- Holds two batteries down in a mobile robot, even if it tips over. They weigh 30.5 kg each.
- Datum: battery tops, midway between the two.
- The batteries cover x from 4.5 to 176.5 on either side.
- Two M8 tie rods stand at x ±196 and are tightened from above.
- A rubber pad 36 wide, squeezed to 3.4, lies between batteries and clamp.
- Leads cross 26 above the battery tops.
- Damp air with some ammonia; the lid above is seldom opened.
- 25 needed a year.

Tipped over, the batteries pull 598 N, or 299 N on each rod. That bends the clamp at its middle with 299 × (196 − 90.5) = 31.5 Nm. A flat strip in the 22 mm left above the pad would have to be thick, so I fold a channel from 2 mm S235 and zinc-plate it.

It is 44 wide and 22 high, with its walls upward. The flat side lies on the pad, and the nuts sit between the walls. The section modulus is about 490 mm³, which gives 64 MPa.

The length of 424 leaves 16 beyond each rod. The 9 mm holes let the clamp drop over both rods. Its walls end 25.4 above the batteries, just under the leads. That is a gap of only 0.6: as the robot shakes, the leads would sag on to bare cut edges and could chafe through to the steel. So I push EPDM edging for 2 mm sheet on to both walls, along all 424 of their tops. It is 2 thick over the edge and ends 27.4 above the batteries, so it lifts the leads by 1.4 and they rest on rubber.

The model, in OpenSCAD:

```openscad
/* Battery clamp. Its flat underside lies on z = 0, which is 3.4 above the battery tops.
   EPDM edging, not drawn here, covers the tops of both walls, since leads rest on them. */

$fn = 96;

SIDES = [1, -1];  // left, right
CLEAR_M8 = 9;  // clearance hole, ISO 273
SKIN = 2;
BEND_R = SKIN;  // inside radius
TIE_X = 196;
CLAMP_W = 44;
CLAMP_H = 22;
eps = 0.01;


// A U-shaped area with its lower corners rounded to r about the bend centres.
module bend_area(r, top) {
    x = CLAMP_W / 2 - SKIN - BEND_R;
    y = SKIN + BEND_R;
    hull() {
        for (s = SIDES)
            translate([s * x, y]) circle(r);
        translate([-x - r, y]) square([2 * (x + r), top - y]);
    }
}


// The section of the bent sheet.
module bent_section() {
    difference() {
        bend_area(BEND_R + SKIN, CLAMP_H);
        bend_area(BEND_R, CLAMP_H + eps);
    }
}


difference() {
    rotate([90, 0, 90])
        linear_extrude(height = 2 * (TIE_X + 16), center = true)
            bent_section();
    for (s = SIDES)
        translate([s * TIE_X, 0, -eps])
            cylinder(d = CLEAR_M8, h = SKIN + 2 * eps);
}
```
